Design the fixed left surface of a small drone's V-tail, with at least 0.03 m² including its flap. Its root, 158 mm long, is bonded to a tail cone. Measured aft from the root's leading edge, a 5 x 4 mm carbon spar enters at 35 mm and reaches 161 mm out, a 3 mm rod enters at 101 mm and reaches 18 mm out, both swept 17 degrees, and leads come through at 68 mm. The flap's hinge line runs from 9 mm out, 122 mm aft, to 232 mm out, 161 mm aft; the flap swings 25 degrees each way on a 2 mm pin. A servo 8 mm thick, 23.5 x 17 mm, lies inside with its shaft 28 mm ahead of the hinge. Its arm works the flap's horn by a pushrod, 33 mm along the hinge line from its inner end; its two M2 screws, 9.2 mm behind the shaft and 21.7 mm ahead of it, also hold the cover of its 39.5 x 26 mm opening in the lower skin. The air load reaches 10 N, about 120 mm out, down to -15 °C; 50 panels a year.

The load is small and the shape hollow, so I sinter the panel in PA12 on its root rib, with a 0.8 mm skin. It is 275 mm long and tapers to 106 mm before a rounded tip. The symmetrical section is 11.5% thick, which leaves room for the servo.

On the spar alone 10 N x 120 mm would give 1.2 N m/7.25 mm³ = 165 MPa, which carbon tube bears. Webs tie the spar's collars to both skins, so that the skins share the load.

The spar is bonded at the root only. It runs about 2.5 mm past its last collar, while 35 K of cold moves the nylon about 0.6 mm along it.

Three hinge knuckles, 4 mm wide, stand in a round cove with 0.5 mm of air round the flap. The pin enters from the root, so that bore is left open until the panel is bonded on. Posts behind the servo's opening take its screws.

The part in CadQuery (millimetres):

```python
"""Left tail panel. x runs forward, y outward from the V's apex, z up from the panel's mid-plane; the root's leading edge lies at x = -439.9, y = 24."""

import math
import cadquery as cq

UP = cq.Vector(0, 0, 1)
SKIN = 0.8
RIB = 0.8
BOND = 0.1  # glue line
TRAILING_EDGE = 1.0
INSERT_L = {2: 3, 2.5: 4, 3: 6, 4: 6}  # heat-set inserts, by thread; their hole is 1 larger than the thread
TIP_THICK = 0.035  # thickness over chord at the very end
END_RIB = 1.0
TAIL_ROOT = 24  # seam between cone and panel, from the apex
TAIL_TIP = (39, 52, 0, 0, 2.1)
TAIL_RIBS = (100, 180)
TAIL_RODS = ((-468, 5, 4, 190), (-534, 3, 0, 40))  # x at the apex, diameter, bore, length; the spar runs right through its last collar
TAIL_ROD_SWEEP, TAIL_ROD_START = 17, 4
TAIL_LEAD_X = -508
KNUCKLE = 4
KNUCKLES = (0.07, 0.5, 0.93)
HINGE_BORE, HINGE_DRILL, HINGE_LOOSE = 2.05, 28, 2.2  # drilled to 28 along the hinge line, which is 37 from the root's face, and sintered larger beyond; with the pushrod's eyes in horn and arm, the flap has 0.9 degrees of play
TAIL_HINGE_MOUTH = -9  # where the ruddervator's pin enters the panel's root
FLAP_GAP = 0.5
COVE_LIP = 1.6
SERVO = (-5.5, 18, 8, 17)  # case from x, to x, thickness, height
SERVO_LUGS, SERVO_LUG_T, SERVO_NECK = (-9.2, 21.7), 1.5, 3.2
SERVO_COVER = (-13.5, 26, -22, 4)  # x about the shaft, y about the horn


class Panel:
    """A straight-tapered flying surface along y, with one hinged flap and its servo."""

    def __init__(self, span, lead, trail, rise, thick, camber, hinge, horn_y, servo):
        self.span = span
        self.lead = lead  # x of the leading edge at root and tip
        self.trail = trail
        self.rise = rise
        self.thick = thick
        self.camber = camber
        self.hinge = hinge  # (x, y) of the hinge line's ends
        self.horn_y = horn_y  # along the hinge
        self.servo = servo  # the servo's shaft: ahead of the hinge, and above it

    def row(self, y):
        f = y / self.span
        return (y, self.lead[0] + f * (self.lead[1] - self.lead[0]), self.trail[0] + f * (self.trail[1] - self.trail[0]), f * self.rise, self.thick)

    def middle(self, x, y):
        """The point of the camber line at x, y."""
        _, lead, trail, rise, _ = self.row(y)
        u = (lead - x) / (lead - trail)
        return cq.Vector(x, y, rise + 4 * self.camber * (lead - trail) * u * (1 - u))

    def half(self, x, y):
        _, lead, trail, _, thick = self.row(y)
        return foil_half((lead - x) / (lead - trail), lead - trail, thick)

    def body(self, y0, y1, wall=0.0):
        return cq.Solid.makeLoft([foil(foil_points(self.row(y), self.camber, wall)) for y in (y0, y1)], True)

    def tip(self, sizes, wall=0.0, count=9):
        """The rounded end beyond the span; with a wall, the room in it."""
        length, nose, tail, upturn, squareness = sizes
        outlines = []
        for k in range(7 if wall else count + 1):
            u = 1 - (1 - k / count) ** 2
            y, lead, trail, rise, thick = self.row(self.span + u * length)
            lead -= nose * (1 - math.sqrt(1 - 0.96 * u**squareness)) / 0.8
            trail, rise, thick = trail - tail * u**2, rise + upturn * u**3, thick - (thick - TIP_THICK) * u**2.2
            front, back, chord = lead - (2.8 + 10 * u**2) * wall, trail + (15 + 14 * u**2) * wall, lead - trail
            points = foil_points((y, front, back, rise, (thick * chord - (2.4 + 1.2 * u**2) * wall) / (front - back)), 0)
            outlines.append(foil([p + UP * (4 * self.camber * (lead - p.x) * (p.x - trail) / chord) for p in points]))
        return cq.Solid.makeLoft(outlines)

    @property
    def hinge_length(self):
        return (self.middle(*self.hinge[1]) - self.middle(*self.hinge[0])).Length

    @property
    def frame(self):
        """The flap's axes: y along the hinge, x forward along its chord."""
        start, end = (self.middle(*p) for p in self.hinge)
        along, ahead = (end - start).normalized(), start - self.middle(self.row(start.y)[2], start.y)
        up = ahead.cross(along).normalized()
        return cq.Location(cq.Plane(start, along.cross(up), up))


TAIL = Panel(span=260, lead=(-431, -527), trail=(-594, -633), rise=0, thick=0.115, camber=0, hinge=((-562, 33), (-601, 256)), horn_y=33, servo=(28, 0))


def block(x0, x1, y0, y1, z0, z1):
    return cq.Solid.makeBox(x1 - x0, y1 - y0, z1 - z0, cq.Vector(x0, y0, z0))


def rod(start, end, d):
    start = cq.Vector(start)
    way = cq.Vector(end) - start
    return cq.Solid.makeCylinder(d / 2, way.Length, start, way)


def group(solids):
    return cq.Workplane().newObject(list(solids))


def foil_half(u, chord, thick):
    """Half thickness of a NACA four-digit section at u of its chord."""
    return 5 * thick * chord * (0.2969 * math.sqrt(u) - 0.126 * u - 0.3516 * u**2 + 0.2843 * u**3 - 0.1036 * u**4) + u * TRAILING_EDGE / 2


def foil_points(row, camber, wall=0.0, count=12):
    """Points from the trailing edge under the section, round its nose and back; with a wall, those of its inside."""
    y, lead, trail, rise, thick = row
    chord, end = lead - trail, 1.0

    def point(turn):
        u = 1 - math.cos(turn)
        return cq.Vector(lead - u * chord, y, rise + 4 * camber * chord * u * (1 - u) + math.copysign(foil_half(u, chord, thick), turn))

    while wall and foil_half(end, chord, thick) < wall + 0.4:
        end -= 0.002
    turns = [math.acos(1 - end) * k / count for k in range(-count, count + 1)]
    if not wall:
        return [point(t) for t in turns]
    return [point(t) + cq.Vector(0, 1, 0).cross(point(t - 0.005) - point(t + 0.005)).normalized() * wall for t in turns]


def foil(points):
    spline = cq.Edge.makeSpline(points, parameters=[float(k) for k in range(len(points))])
    return cq.Wire.assembleEdges([spline, cq.Edge.makeLine(points[-1], points[0])])


def insert_hole(place, thread, beyond=1.5):
    """The hole for a heat-set insert whose top lies at place, with room for the screw's tip."""
    return [rod(place + UP * INSERT_L[thread], place, thread + 1), rod(place + UP * (INSERT_L[thread] + beyond), place + UP, thread + 0.3)]


TAIL_ROD_WAY = cq.Vector(-math.sin(math.radians(TAIL_ROD_SWEEP)), math.cos(math.radians(TAIL_ROD_SWEEP)), 0)
TAIL_ROD_AT = [cq.Location(cq.Plane(cq.Vector(x, 0, 0) + TAIL_ROD_WAY * TAIL_ROD_START, UP, TAIL_ROD_WAY)) for x, *_ in TAIL_RODS]


def rib(panel, y, windows, rim=2.5):
    """A rib with its windows, to be taken out of a panel's room."""
    _, lead, trail, rise, _ = panel.row(y)
    plate = cq.Workplane(obj=block(trail - 5, lead + 5, y - RIB / 2, y + RIB / 2, rise - 25, rise + 25))
    for shares in windows:
        front, back = (lead - u * (lead - trail) for u in shares)
        centre = panel.middle((front + back) / 2, y)
        height = min(2 * (min(panel.half(front - 2, y), panel.half(back + 2, y)) - rim), front - back - 1)
        plate = plate.cut(cq.Workplane("XZ", origin=(centre.x, y + 2, centre.z)).slot2D(front - back, height).extrude(4))
    return plate.val()


def hinge_radius(panel, y):
    x, y, _ = (panel.frame * cq.Location(cq.Vector(0, y, 0))).toTuple()[0]
    return panel.half(x, y)


def knuckles(panel):
    return [round(share * panel.hinge_length) for share in KNUCKLES]


def cove(panel, y0, y1, wall=0.0):
    """What the flap takes from its panel, less the knuckles; with a wall, what the room loses."""
    rings = [cq.Workplane("XZ", origin=(0, y, 0)).circle(hinge_radius(panel, y) + FLAP_GAP + wall).val() for y in (y0, (y0 + y1) / 2, y1)]
    cut = cq.Workplane(obj=block(-60, COVE_LIP + wall, y0, y1, -20, 20)).union(cq.Solid.makeLoft(rings))
    if not wall:
        for y in knuckles(panel):
            height = 2 * hinge_radius(panel, y) - 0.6
            cut = cut.cut(cq.Workplane("XZ", origin=(4, y + KNUCKLE / 2, 0)).slot2D(8 + height, height).extrude(KNUCKLE))
        cut = cut.union(group([rod((0, 2 * TAIL_HINGE_MOUTH, 0), (0, y1, 0), HINGE_BORE), rod((0, HINGE_DRILL, 0), (0, y1 - 1, 0), HINGE_LOOSE)]))
    return cut.val().moved(panel.frame)


def lug_places(panel, z):
    """Places on the axes of the servo's two screws, z over its middle."""
    return [cq.Vector(panel.servo[0] + x, panel.horn_y - SERVO_NECK - SERVO[3] / 2, panel.servo[1] + z) for x in SERVO_LUGS]


def servo_opening(panel):
    x0, x1, y0, y1 = SERVO_COVER
    opening = (
        cq.Workplane(origin=(panel.servo[0] + (x0 + x1) / 2, panel.horn_y + (y0 + y1) / 2, -25))
        .rect(x1 - x0, y1 - y0)
        .extrude(panel.servo[1] + 25)
        .edges("|Z")
        .fillet(2)
    )
    return opening.val().moved(panel.frame)


def servo_posts(panel):
    return [rod(p, p + UP * 20, 6.4).moved(panel.frame) for p in lug_places(panel, SERVO_LUG_T / 2)]


def servo_cuts(panel):
    return [servo_opening(panel), *(h.moved(panel.frame) for p in lug_places(panel, SERVO_LUG_T / 2) for h in insert_hole(p, 2, 0.6))]


def tail_rod_seat(k, y0, y1):
    """A collar round a tail rod, tied to both skins by a web."""
    start, end = (y / TAIL_ROD_WAY.y - TAIL_ROD_START for y in (y0, y1))
    web = TAIL_RODS[k][1] / 3
    collar = rod((0, 0, start), (0, 0, end), TAIL_RODS[k][1] + 2.4)
    return collar.fuse(block(-20, 20, -web, web, start + 0.5, end - 0.5)).moved(TAIL_ROD_AT[k])


def tail_rod_bores():
    return [rod((0, 0, 0), (0, 0, length + 0.5), d + 2 * BOND).moved(p) for p, (_, d, _, length) in zip(TAIL_ROD_AT, TAIL_RODS)]


def tail_lead_hole():
    return rod((TAIL_LEAD_X, TAIL_ROOT - 3, 0), (TAIL_LEAD_X, TAIL_ROOT + 3, 0), 8)


def make_tail_panel():
    length = TAIL.hinge_length
    tip_room = cq.Workplane(obj=TAIL.tip(TAIL_TIP, SKIN)).intersect(cq.Workplane(obj=block(-700, 0, TAIL.span + RIB / 2, 400, -20, 20)))
    room = (
        cq.Workplane(obj=TAIL.body(TAIL_ROOT + END_RIB, TAIL.span - RIB / 2, SKIN))
        .union(tip_room)
        .union(group(rod((x, TAIL.span - 2, 0), (x, TAIL.span + 2, 0), 6) for x in (-550, -570)))
        .cut(group([
            cove(TAIL, -30, length + SKIN, SKIN),
            *servo_posts(TAIL),
            *(rib(TAIL, y, ((0.4, 0.62),)) for y in TAIL_RIBS),
            tail_rod_seat(0, TAIL_ROOT - 2, TAIL_ROOT + 8),
            *(tail_rod_seat(0, y - 3, y + 3) for y in TAIL_RIBS),
            tail_rod_seat(1, TAIL_ROOT - 2, TAIL_RODS[1][3] + 4),
        ]))
    )
    return (
        cq.Workplane(obj=TAIL.body(TAIL_ROOT, TAIL.span))
        .union(cq.Workplane(obj=TAIL.tip(TAIL_TIP)))
        .cut(room)
        .cut(group([cove(TAIL, 0, length)]))
        .cut(group([*servo_cuts(TAIL), *tail_rod_bores(), tail_lead_hole()]))
    )


result = make_tail_panel()
```
